Two of these stand side by side on a vibrating carrier, and M3 screws hang between them by their heads and travel to a separator. Distances run back from the carrier's middle, heights up from its shoulder. The rails clamp against a 3.4 mm tongue with M3 screws at ±25, 5 up. In front, the separator's wall is at -66.4 and its ledge 21.8 up. At the rear, a funnel wing, 10 mm deep below the running edge, is welded to the outside from 109 to 135. Between 95 and 107 a rotating brush sweeps round an axis 12 up, its tips at a radius of 13. A drum's back plate stands at 157. The shop makes 600 yearly.

Screws need a smooth edge and little else, so I laser-cut the rail from 2 mm 304. The running edge is 22 mm up, 0.2 above the separator's ledge: a screw steps down there and cannot catch.

The rail is 203 mm long. In front it ends 0.4 mm from the separator, so it can vibrate without touching. At the rear it runs 2 mm past the funnel wing.

Over the carrier it is 21 mm high. Behind it the lower edge rises, and the end is 12 mm high, just enough for the wing's weld. With a straight lower edge, the corner of a rail at its lowest setting would pass the brush tips by less than 0.5 mm. The taper makes that 5 mm or more, and it lightens the overhang.

The two screw openings are slots, 3.4 wide and 5.4 high, which set the height by 1 mm either way against the separator. With its lower edge on the carrier's shoulder, the rail could only rise. So the level part of that edge is 1 mm above the shoulder, which leaves 1.3 mm below the slots.

The model, in FreeCAD:

```python
"""Track rail. Y runs back and Z up; the carrier's middle is at y = 118 and its shoulder at z = 138."""

import FreeCAD as App
import Part
from FreeCAD import Vector

TRACK_TOP = 160
TRACK_LOW = 138
TRACK_DROP = 1  # room above the shoulder, so that the rail can also be set lower
TRACK_T = 2
TRACK_FRONT = 52
TRACK_BACK = 255
VIBRATOR_Y = 118
RIGHT = Vector(1, 0, 0)


def prism(points, start, end):
    wire = Part.makePolygon([Vector(start, y, z) for y, z in points + points[:1]])
    return Part.Face(wire).extrude(RIGHT * (end - start))


def window(y, z, width, height, r, depth):
    a = width / 2
    h = height / 2 - r
    right_low, right_top = Vector(0, y + a, z - h), Vector(0, y + a, z + h)
    left_low, left_top = Vector(0, y - a, z - h), Vector(0, y - a, z + h)
    wire = Part.Wire([
        Part.LineSegment(right_low, right_top).toShape(),
        Part.Arc(right_top, Vector(0, y, z + h + r), left_top).toShape(),
        Part.LineSegment(left_top, left_low).toShape(),
        Part.Arc(left_low, Vector(0, y, z - h - r), right_low).toShape(),
    ])
    return Part.Face(wire).extrude(RIGHT * depth)


TRACK_SCREW_YZ = [(VIBRATOR_Y + b, TRACK_LOW + 5) for b in (-25, 25)]
TRACK_SLOT = (3.4, 5.4, 1.7)  # width, height and end radius; for setting the rail's height


def make_track_rail():
    rail = prism([(TRACK_FRONT, TRACK_LOW + TRACK_DROP), (160, TRACK_LOW + TRACK_DROP), (TRACK_BACK, TRACK_LOW + 10), (TRACK_BACK, TRACK_TOP), (TRACK_FRONT, TRACK_TOP)], 0, TRACK_T)
    corners = [e for e in rail.Edges if e.CenterOfMass.y > TRACK_BACK - 0.01 and abs(e.Length - TRACK_T) < 0.01]
    rail = rail.makeFillet(2, corners)
    return rail.cut([window(y, z, *TRACK_SLOT, TRACK_T) for y, z in TRACK_SCREW_YZ])


result = make_track_rail()
Part.show(result)
```
